We need the front panel of a mill's carriage. It closes the box and holds the ends of the vertical guide rail.

Take the panel's centre as datum. The two carriage sides have inner faces at ±26 and are 6 thick; they can be notched. Top and bottom panels have inner faces at ±51. The rail stands upright on the front face, 33 wide, with M4 holes in two rows 18 apart, at 0 and ±40 in height. Its middle pair of screws goes into a steel plate, 32 wide, 44 high and 6 thick, which sits at the centre and must touch both the rail and a guide block behind it. That plate carries the main load; the panel steadies the rail's ends against 20 N at a cutter 112 below the centre.

Fifty machines a year, one panel in each, used in dry rooms.

The steel plate has to be clamped directly between rail and guide block, so this panel must be no thicker than the plate: 6 mm. MDF, laser-cut, is strong enough, since the panel only steadies the rail's ends. The moment there is 20 N x 0.112 m = 2.2 N m, and the steel takes most of it.

A central opening of 32.2 x 44.2 mm takes the plate with 0.1 mm all round, which also locates it. About 10 mm of wood remains on each side and 29 mm above and below.

Four 4.5 mm holes, 18 mm apart at ±40 mm, take the rail's end screws. They keep more than 15 mm of wood to the opening.

The body is 52 x 102 mm and fills the space between the neighbours. Five tabs on each edge, 6.25 mm high, go right through the sides.

The part in FreeCAD (millimetres):

```python
"""Carriage front."""

import FreeCAD as App
import Part
from FreeCAD import Vector

T = 6                       # MDF; set it to the measured sheet before cutting
PLAY = 0.1                  # each finger has this much room on either side in its notch
M4_HOLE = 4.5
RAIL_PITCH = 40
WIDE_ROWS = 18
TAB = 6.35
CARRIAGE_W = 64
CARRIAGE_H = 114
FRONT_TABS = 5
CARRIAGE_IN = CARRIAGE_H - 2 * T
SADDLE = (32, 44)           # under the Z rail


def grid(pitch_u, pitch_v, u=0, v=0):
    """The four corners of a hole pattern."""
    return [(u + a * pitch_u / 2, v + b * pitch_v / 2) for a in (-1, 1) for b in (-1, 1)]


def plate(width, height, y=0):
    """A plate of the sheet's thickness, centred on (0, y)."""
    return Part.makeBox(width, height, T, Vector(-width / 2, y - height / 2, 0))


tabs = [plate(CARRIAGE_W, TAB - PLAY, (i - (FRONT_TABS - 1) / 2) * 2 * TAB)
        for i in range(FRONT_TABS)]
front = plate(CARRIAGE_W - 2 * T, CARRIAGE_IN).multiFuse(tabs).removeSplitter()

for x, y in grid(WIDE_ROWS, 2 * RAIL_PITCH):
    front = front.cut(Part.makeCylinder(M4_HOLE / 2, T, Vector(x, y, 0)))
front = front.cut(plate(SADDLE[0] + 2 * PLAY, SADDLE[1] + 2 * PLAY))

result = front
Part.show(result)
```
